This is the output shaft of a steering servo. Z = 0 is the lower face of its lower bearing.

- Bearings: 4 mm bore at Z 0 to 2.5; 6 mm bore at Z 10.7 to 13.7.
- Driven by 11 teeth, module 0.4, shift +0.5, 20°, Z 7.2 to 10.4, axis 8.26 mm away; reduction 30 to 11. An 11.55 mm wheel turns below on that axis.
- Horn: 25-tooth spline, 5.9 mm, from the case top at Z 14.6 to Z 18; M3 screw, 5 mm deep.
- Two stops, Z 2.5 to 5.8, start 3.9 mm from the axis. Their faces lie 0.8 mm beyond the radial lines at 95° either side of mid-travel, which points away from the driver.
- A position sensor's split shaft, 2.2 mm, 1.5 over flats, enters from below to Z 5.6 and must turn without slack.
- 0.44 N m at stall, 0.15 lasting; grit and damp at the spline.
- 100,000 a year.

Teeth, spline, stop and sensor drive all have to keep their angles to each other, so they are one piece. Stainless steel 420 hardens for the teeth and resists damp at the bare spline. Metal injection moulding forms the shape; the thread is tapped and both journals are ground, to 3.99 and 5.99 mm.

The wheel has 30 teeth and is 2.8 mm wide. Collars beside the journals bear on the inner rings, with 0.1 mm end play. A peg under the wheel, 1.6 mm wide and 5.3 mm in radius, reaches down to Z 3.1 and meets the stops with its flat sides. At stall it takes about 96 N.

The sensor socket is 2.5 mm round, with flats 1.46 mm apart from Z 3.6. They close the split shaft by 0.04 mm, and the round mouth leaves its prongs free to give sideways. A tapered core below the M3 thread keeps the hub's wall even for moulding. At the spline root, 5.1 mm over a 3 mm thread, stall gives about 19 MPa of shear.

The part in build123d (millimetres):

```python
"""Output gear. z = 0 is its lower end, level with the lower bearing.

The constants whose names end in _Z are heights above the servo's base, which lies 15.4 below that."""

import math
from build123d import *

TOP_SEAM_Z = 17.0
BLEND_R = 0.4
DRAFT = 0.5
WALL = 0.9
LEAD_IN, SMALL_LEAD_IN = 0.3, 0.1
OUTPUT_WHEEL = (0.4, 30, -0.35, 12.5, 10.8)
PRESSURE_ANGLE, BACKLASH = 20, 0.015  # each gear's teeth are that much thin
ROOT_FILLET = 0.3  # in modules
TIP_ROOM, GEAR_CHAMFER = 0.3, 0.1
END_PLAY, PASSING_ROOM = 0.1, 0.4  # at each thrust face, and between gears that overlap
DECK_Z = TOP_SEAM_Z + WALL
GEAR_1_Z, WHEEL_1_W = DECK_Z + TIP_ROOM, 0.8
GEAR_2_Z, WHEEL_2_W = GEAR_1_Z + WHEEL_1_W + PASSING_ROOM, 1.0
GEAR_3_Z, WHEEL_3_W = GEAR_2_Z + WHEEL_2_W + PASSING_ROOM, 1.8
OUTPUT_WHEEL_Z, OUTPUT_WHEEL_W = GEAR_3_Z + WHEEL_3_W + PASSING_ROOM, 2.8
PEG_R, PEG_T, PEG_Z = 5.3, 1.6, 18.5
UPPER_BEARING, UPPER_BEARING_Z = (6.0, 10.0, 3.0), 26.1  # MR106ZZ
LOWER_BEARING, LOWER_BEARING_Z = (4.0, 7.0, 2.5), 15.4  # MR74ZZ
JOURNAL_PLAY = 0.01
SPLINE_TEETH, SPLINE_D, SPLINE_ROOT_D, SPLINE_LAND = 25, 5.9, 5.1, 0.12  # 25T servo spline
SPLINE_Z, OUTPUT_TOP_Z, SPLINE_CHAMFER = 30.1, 33.4, 0.3
HORN_THREAD_D = 3.0
HORN_SINK_D = 3.6
HORN_THREAD_DEPTH, HORN_DRILL_D, HORN_DRILL_DEPTH = 5.0, 2.5, 7.0
CORE_D, CORE_DEPTH = 2.2, 10.0  # keeps the hub's wall even
UPPER_COLLAR_D, LOWER_COLLAR_D, HUB_LEAD_IN = 6.5, 4.5, 0.2
SOCKET_D, SOCKET_FLATS = 2.5, 1.46  # the flats close the potentiometer's split shaft by 0.04
SOCKET_MOUTH, SOCKET_DEPTH = 3.6, 6.0  # it is round as deep as its mouth
OUTPUT_LENGTH = OUTPUT_TOP_Z - LOWER_BEARING_Z
UP = (Align.CENTER, Align.CENTER, Align.MIN)
DOWN = (Align.CENTER, Align.CENTER, Align.MAX)


def level(z):
    return Plane.XY.offset(z)


def leaning(height, angle=DRAFT):
    """How far a wall leans over that height."""
    return height * math.tan(math.radians(angle))


def tip_d(gear):
    return gear[3]


def root_d(gear):
    return gear[4]


def tooth_gaps(gear):
    """The gaps between involute teeth with rounded roots, with the first tooth on +X."""
    module, teeth, shift = gear[:3]
    pressure = math.radians(PRESSURE_ANGLE)
    root, rim, base = root_d(gear) / 2, (tip_d(gear) + module / 5) / 2, module * teeth / 2 * math.cos(pressure)
    half_gap = (math.pi / 2 - 2 * shift * math.tan(pressure) + BACKLASH / module) / teeth
    foot = max(root + module / 3, base)

    def flank(r, side):
        roll = math.acos(min(base / r, 1))
        turn = side * (half_gap - math.tan(pressure) + pressure + math.tan(roll) - roll)
        return r * math.cos(turn), r * math.sin(turn)

    radii = [foot + (rim - foot) * (k / 4) ** 2 for k in range(5)]  # two arcs to a flank, the shorter where it curves most
    with BuildSketch(mode=Mode.PRIVATE) as gap:
        with BuildLine():
            for side in (-1, 1):
                ThreePointArc(*(flank(r, side) for r in radii[:3]))
                ThreePointArc(*(flank(r, side) for r in radii[2:]))
            corners = [Vector(flank(foot, side)) * (root / flank(foot, side)[0]) for side in (-1, 1)]
            FilletPolyline(flank(foot, -1), *corners, flank(foot, 1), radius=ROOT_FILLET * module)
            ThreePointArc(flank(rim, -1), (rim, 0), flank(rim, 1))
        make_face()
    with BuildSketch(mode=Mode.PRIVATE) as gaps:
        with PolarLocations(0, teeth, start_angle=180 / teeth):
            add(gap.sketch)
    return gaps.sketch


def round_section(outline):
    """The half section of a round piece, from (diameter, z) of its lower end to its upper."""
    with BuildSketch(Plane.XZ, mode=Mode.PRIVATE) as section:
        Polygon((0, outline[0][1]), *[(d / 2, z) for d, z in outline], (0, outline[-1][1]), align=None)
    return section.sketch


def flatted_outline(d, flats):
    """A round with two flats, which face along X."""
    with BuildSketch(mode=Mode.PRIVATE) as outline:
        Circle(d / 2)
        Rectangle(flats, 2 * d, mode=Mode.INTERSECT)
    return outline.sketch


def lead_in(x, y, z, d, way, size=LEAD_IN):
    """The chamfer at the mouth of a hole that runs from z along way (1: up, -1: down)."""
    with BuildPart(mode=Mode.PRIVATE) as mouth:
        with Locations(Location((x, y, z), (90 - 90 * way, 0, 0))):
            Cone(d / 2 + size, d / 2, size, align=UP)
    return mouth.part


def rim(gear, z0, z1, lower=GEAR_CHAMFER, upper=GEAR_CHAMFER):
    """The blank of a row of teeth, with their ends chamfered."""
    tip = tip_d(gear)
    return [(tip - 2 * lower, z0)] * (lower > 0) + [(tip, z0 + lower), (tip, z1 - upper)] + [(tip - 2 * upper, z1)] * (upper > 0)


def output_blank():
    lower, upper = LOWER_BEARING[0] - JOURNAL_PLAY, UPPER_BEARING[0] - JOURNAL_PLAY
    wheel_top, collar_top = OUTPUT_WHEEL_Z + OUTPUT_WHEEL_W, UPPER_BEARING_Z - END_PLAY
    outline = [(lower - 2 * HUB_LEAD_IN, LOWER_BEARING_Z), (lower, LOWER_BEARING_Z + LEAD_IN), (lower, DECK_Z), (LOWER_COLLAR_D, DECK_Z), (LOWER_COLLAR_D, OUTPUT_WHEEL_Z),
               *rim(OUTPUT_WHEEL, OUTPUT_WHEEL_Z, wheel_top), (UPPER_COLLAR_D, wheel_top), (UPPER_COLLAR_D, collar_top), (upper, collar_top),
               (upper, SPLINE_Z - SMALL_LEAD_IN), (SPLINE_D, SPLINE_Z), (SPLINE_D, OUTPUT_TOP_Z - SPLINE_CHAMFER), (SPLINE_D - 2 * SPLINE_CHAMFER, OUTPUT_TOP_Z)]
    return [(d, z - LOWER_BEARING_Z) for d, z in outline]


wheel_z, mouth = OUTPUT_WHEEL_Z - LOWER_BEARING_Z, math.pi * SPLINE_D / SPLINE_TEETH - SPLINE_LAND
with BuildPart() as gear:
    revolve(round_section(output_blank()), Axis.Z)
    corners = gear.edges().filter_by(GeomType.CIRCLE).filter_by_position(Axis.Z, wheel_z - END_PLAY, wheel_z + END_PLAY)
    fillet(corners.sort_by(SortBy.RADIUS)[0], BLEND_R)  # where the hub meets the wheel
    with BuildSketch(level(wheel_z)):
        add(tooth_gaps(OUTPUT_WHEEL))
    extrude(amount=OUTPUT_WHEEL_W, mode=Mode.SUBTRACT)
    # Spline and thread for the horn
    with BuildSketch(level(OUTPUT_LENGTH)):
        with PolarLocations(0, SPLINE_TEETH):
            Polygon((SPLINE_ROOT_D / 2, -SPLINE_LAND / 2), (SPLINE_D / 2, -mouth / 2), (SPLINE_D / 2, mouth / 2), (SPLINE_ROOT_D / 2, SPLINE_LAND / 2), align=None)
    extrude(amount=SPLINE_Z - OUTPUT_TOP_Z, mode=Mode.SUBTRACT)
    with Locations((0, 0, OUTPUT_LENGTH)):
        Cylinder(HORN_THREAD_D / 2, HORN_THREAD_DEPTH, align=DOWN, mode=Mode.SUBTRACT)
        Cylinder(HORN_DRILL_D / 2, HORN_DRILL_DEPTH, align=DOWN, mode=Mode.SUBTRACT)
        Cone(CORE_D / 2 - leaning(CORE_DEPTH), CORE_D / 2, CORE_DEPTH, align=DOWN, mode=Mode.SUBTRACT)
    add(lead_in(0, 0, OUTPUT_LENGTH, HORN_THREAD_D, -1, (HORN_SINK_D - HORN_THREAD_D) / 2), mode=Mode.SUBTRACT)
    # Peg under the wheel, which meets the stops with its flat sides
    with BuildSketch(level(wheel_z)):
        Rectangle(2 * PEG_R, PEG_T, align=(Align.MAX, Align.CENTER))
        Circle(PEG_R, mode=Mode.INTERSECT)
    extrude(amount=PEG_Z - OUTPUT_WHEEL_Z)
    # Socket for the potentiometer: its flats lie deep inside, so that the shaft has length to give, and its mouth is the grinding centre
    extrude(flatted_outline(SOCKET_D, SOCKET_FLATS), amount=SOCKET_DEPTH, mode=Mode.SUBTRACT)
    Cylinder(SOCKET_D / 2, SOCKET_MOUTH - (SOCKET_D - SOCKET_FLATS) / 2, align=UP, mode=Mode.SUBTRACT)
    with Locations((0, 0, SOCKET_MOUTH)):
        Cone(SOCKET_D / 2, SOCKET_FLATS / 2, (SOCKET_D - SOCKET_FLATS) / 2, align=DOWN, mode=Mode.SUBTRACT)
    add(lead_in(0, 0, 0, SOCKET_D, 1, HUB_LEAD_IN), mode=Mode.SUBTRACT)

result = gear.part
```
